The owner switches a cat toy on through a small button in its control plate. The part passes the finger's push to a switch behind the plate. All heights are from the plate's back face, in mm, positive toward the finger.

- Plate: 1.6 thick, with a round hole of 5.5. A recess 7.6 across and 0.4 deep surrounds the hole in the back face.
- Switch: its plunger is 3.5 across, and its top lies at −0.9. It works at 1.6 N after 0.25 of travel.
- The button must stand clear of the plate so that a fingertip finds it, but no more than 2 above its face.
- It must not hold the switch down at rest, and must not fall out forward.
- It goes in from behind, before the switch.
- Dry indoor use, with hair and dust.
- 100,000 a year.

The switch already supplies the spring and the click, so this part only has to be a loose plunger that cannot escape. Compression-moulded silicone is soft under the finger and needs no second material.

The stem is 5 mm across in the 5.5 mm hole, which leaves 0.25 mm all round. It is 3 mm high: 1.6 mm through the plate and 1.4 mm proud. The outer edge is rounded by 1 mm.

A flange of 7 mm is wider than the hole by 0.75 mm a side, so the cap stays behind the plate. The flange is 0.9 mm thick and just fills the space down to the plunger. The 0.4 mm recess above it is left free, so tolerances in plate, board or switch lift the cap a little instead of pressing the switch. The mould parts at the flange's face, and there is no undercut.

The part in build123d (millimetres):

```python
"""Button cap. z = 0 is the flange's face, under the deck; the back lies on the switch."""

from build123d import *

BOARD_T = 1
BOARD_Z = 5
DECK_T = 1.6
DECK_Z = 11.2
TACT_H = 4.3
BUTTON_D = 5
BUTTON_FLANGE_D = 7
BUTTON_PROUD = 1.4
LOW = (Align.CENTER, Align.CENTER, Align.MIN)
HIGH = (Align.CENTER, Align.CENTER, Align.MAX)
BOARD_FRONT_Z = BOARD_Z + BOARD_T
POST_L = DECK_Z - BOARD_FRONT_Z

with BuildPart() as cap:
    Cylinder(BUTTON_D / 2, DECK_T + BUTTON_PROUD, align=LOW)
    fillet(cap.edges().group_by(Axis.Z)[-1], 1)
    Cylinder(BUTTON_FLANGE_D / 2, POST_L - TACT_H, align=HIGH)

result = cap.part
```
